A ball screw nut is shipped without its screw. This part holds the balls in place until the nut has been wound onto the thread. Lengths run from the end that meets the thread.

- Balls in the nut leave a free circle of 22.32 mm; the wiper lips close to just under 22.2 mm.
- The screw's journal, 20 mm in diameter and up to 70 mm long, must fit inside while the nut crosses.
- The nut is 58 mm long. Two spring clips of 1.8 mm wire keep it on, centred at 10.1 and 79.2 mm. Each closes to 20.8 mm when free and reaches round to 111° either side of its loop. The loops point to 7° and 12°.
- Shipped length: 90 mm at most.
- The balls and lips must pass both ends unharmed.
- 5,000 a year.

The balls set the outside and the journal sets the inside, which leaves little wall. At 22.2 mm outside, the sleeve runs about 0.06 mm a side under the balls. A 20.2 mm bore slips over the journal and leaves 1 mm of wall. I turn it from 6061-T6 bar, which is stiff enough at that thickness and light.

The bore is 79 mm deep, so the longest journal fits with room to spare. The far end stays closed by 2 mm, for 81 mm in all. Chamfers of 0.6 mm at the closed end and 0.4 mm at the open end lead the balls and lips on and off.

The clip seats are milled 1.9 mm wide and 0.6 mm deep, down to 21 mm, so each clip still pinches. They run out where the clip's legs leave the sleeve, which keeps its full wall between them. Under the rear clip 0.4 mm of wall remains, the sleeve's weak spot.

CAD program (CadQuery, mm):

```python
"""Transport sleeve."""

import math

import cadquery as cq

BODY_L = 40
HOLDER_H = 9
SLEEVE_D, SLEEVE_L, SLEEVE_NOSE, SLEEVE_EDGE = 22.2, 81, 13.5, 0.6
SLEEVE_BORE, SLEEVE_DEPTH, SLEEVE_LEAD_IN = 20.2, 79, 0.4  # slips over a screw end 20
CLIP_GROOVE_W, CLIP_GROOVE_DEPTH, CLIP_CUTTER_D = 1.9, 0.6, 10  # square seats under the clips, which run out at their legs
WIRE_D = 1.8
GRIP_END = 111  # degrees that a clip reaches round the sleeve, either side of its loop
FRONT_CLIP_GAP, FRONT_CLIP_ANGLE, REAR_CLIP_GAP, REAR_CLIP_ANGLE = 1.8, 12, 7.5, 7
FRONT_CLIP_Z, REAR_CLIP_Z = (HOLDER_H + gap + WIRE_D / 2 for gap in (FRONT_CLIP_GAP, REAR_CLIP_GAP))
FRONT_GROOVE_Z = SLEEVE_L - SLEEVE_NOSE + FRONT_CLIP_Z
REAR_GROOVE_Z = SLEEVE_L - SLEEVE_NOSE - BODY_L - REAR_CLIP_Z
CLIP_SEATS = [(FRONT_GROOVE_Z, FRONT_CLIP_ANGLE), (REAR_GROOVE_Z, REAR_CLIP_ANGLE)]

cutter_r = CLIP_CUTTER_D / 2
path_r = SLEEVE_D / 2 + cutter_r - CLIP_GROOVE_DEPTH
inner_r, outer_r = path_r - cutter_r, path_r + cutter_r
c, s = math.cos(math.radians(GRIP_END)), math.sin(math.radians(GRIP_END))
tip_x, tip_y = path_r * c - cutter_r * s, path_r * s + cutter_r * c  # where the cutter runs out

seat = (
    cq.Workplane("XY")
    .moveTo(inner_r * c, -inner_r * s)
    .threePointArc((inner_r, 0), (inner_r * c, inner_r * s))
    .threePointArc((tip_x, tip_y), (outer_r * c, outer_r * s))
    .threePointArc((outer_r, 0), (outer_r * c, -outer_r * s))
    .threePointArc((tip_x, -tip_y), (inner_r * c, -inner_r * s))
    .close()
    .extrude(CLIP_GROOVE_W / 2, both=True)
)

sleeve = (
    cq.Workplane("XY")
    .circle(SLEEVE_D / 2)
    .extrude(SLEEVE_L)
    .faces(">Z").edges().chamfer(SLEEVE_EDGE)
    .faces("<Z").edges().chamfer(SLEEVE_LEAD_IN)
    .faces("<Z").workplane()
    .hole(SLEEVE_BORE, SLEEVE_DEPTH)
)
for z, angle in CLIP_SEATS:
    sleeve = sleeve.cut(seat.rotate((0, 0, 0), (0, 0, 1), angle).translate((0, 0, z)))

result = sleeve
```
